To close the hose end of a swivel unit's two air bores, 2,000 covers a year must hold 8 bar and keep coolant out. With the housing's end face as datum, each bore offers a 46 mm smooth seat to 5.5 mm deep and an M44 × 1.5 thread from there to 17.5 mm; the piston comes as near as 20.6 mm. The neighbouring cover's axis is 57 mm away, hose fittings leave a radius of 27.6 mm, and 20 mm is free outwards. It is opened only on the bench, for new piston seals.

At 8 bar the air pushes with 0.8 MPa × π/4 × 46² = 1.3 kN, which a fine M44 thread in 6061-T6 carries easily. The cover is turned and black anodised.

An O-ring near the flange seals on the smooth seat, outside the thread, so coolant never reaches the thread. Its groove leaves 1.5 mm for a 2 mm cord, a 25% squeeze. The spigot ends at 17 mm and keeps 3.6 mm from the piston.

The flange is 54 mm across, which leaves 3 mm to its neighbour, too little for a spanner outside. A broached 12 mm hexagon socket in the middle of the 14 mm dome takes a key instead. From inside, a 32 mm hollow saves weight; at least 2.9 mm of metal stays between it and the tip of the socket's pilot hole.

The part in OpenSCAD (millimetres):

```openscad
// Dome cover.

$fn = 180;

MOUTH_D = 46;
COVER_THREAD = 44;
EDGE = 0.3;
COVER_D = 54;
DOME_RIM = 2;
DOME_H = 14;
SPIGOT_L = 17;
SPIGOT_LAND = 5;
COVER_SEAL = [42.5, 2];  // bore, cord
COVER_SEAL_AT = 2.6;
DOME_KEY = 12;
DOME_KEY_DEPTH = 8;
DOME_PILOT = 9.5;
DOME_HOLLOW = 32;
DOME_HOLLOW_DEPTH = 15;
HOLLOW_MOUTH = 0.5;
SLIP = 0.1;
DOME_R = (pow(COVER_D / 2, 2) + pow(DOME_H - DOME_RIM, 2)) / (2 * (DOME_H - DOME_RIM));
// width and fall in diameter of a fine thread's relief
UNDERCUT_W = 2.65;
UNDERCUT = 2.3;

DOME_STEPS = 48;
eps = 0.01;

function point_length(d) = d / 2 / tan(59);

// Floor diameter and width of the groove for an O-ring that seals on face_d.
function gland_floor(seal, face_d) = 2 * (seal[0] + seal[1]) - face_d;
function gland_width(seal) = lookup(seal[1], [[1, 1.3], [1.5, 2], [2, 2.65], [3.5, 4.6]]);

// The section of a groove, centred on z = at.
module groove(rim_d, floor_d, width, at) {
    translate([floor_d / 2, at - width / 2])
        square([(rim_d - floor_d) / 2, width]);
}

module hexagon(across_flats) {
    circle(r = across_flats / 2 / cos(30), $fn = 6);
}

// The spigot as (r, z), from its end to the flange.
function spigot_outline() =
    let (r = COVER_THREAD / 2, land = (MOUTH_D - SLIP) / 2)
    [
        [r - 1, -SPIGOT_L],
        [r, 1 - SPIGOT_L],
        [r, -SPIGOT_LAND],
        [land - EDGE, -SPIGOT_LAND],
        [land, EDGE - SPIGOT_LAND],
        [land, 0],
        [COVER_D / 2 - EDGE, 0],
        [COVER_D / 2, EDGE]
    ];

// The dome as (r, z), from its rim to the top.
function dome_outline() =
    let (rim = asin(COVER_D / 2 / DOME_R))
    [for (i = [0 : DOME_STEPS])
        let (a = rim * (1 - i / DOME_STEPS))
        [DOME_R * sin(a), DOME_H - DOME_R + DOME_R * cos(a)]];

module spigot_grooves() {
    groove(MOUTH_D, COVER_THREAD - UNDERCUT, UNDERCUT_W, -SPIGOT_LAND - UNDERCUT_W / 2);
    groove(MOUTH_D, gland_floor(COVER_SEAL, MOUTH_D), gland_width(COVER_SEAL), -COVER_SEAL_AT);
}

module hollow_section() {
    r = DOME_HOLLOW / 2;
    top = DOME_HOLLOW_DEPTH - SPIGOT_L;
    polygon([
        [-eps, -SPIGOT_L - eps],
        [r + HOLLOW_MOUTH, -SPIGOT_L - eps],
        [r + HOLLOW_MOUTH, -SPIGOT_L],
        [r, HOLLOW_MOUTH - SPIGOT_L],
        [r, top],
        [-eps, top]
    ]);
}

// The drilled hole under the key, down from z = 0.
module pilot() {
    // corners of the facets kept off the key's flats
    rotate([0, 0, 180 / $fn])
        rotate_extrude()
            polygon([
                [0, 0],
                [DOME_KEY / 2, 0],
                [DOME_KEY / 2, -DOME_PILOT],
                [0, -DOME_PILOT - point_length(DOME_KEY)]
            ]);
}

module cover() {
    difference() {
        rotate_extrude()
            difference() {
                polygon(concat([[0, -SPIGOT_L]], spigot_outline(), dome_outline()));
                spigot_grooves();
                hollow_section();
            }
        translate([0, 0, DOME_H])
            pilot();
        translate([0, 0, DOME_H - DOME_KEY_DEPTH])
            linear_extrude(height = DOME_KEY_DEPTH + eps)
                hexagon(DOME_KEY);
    }
}

cover();
```
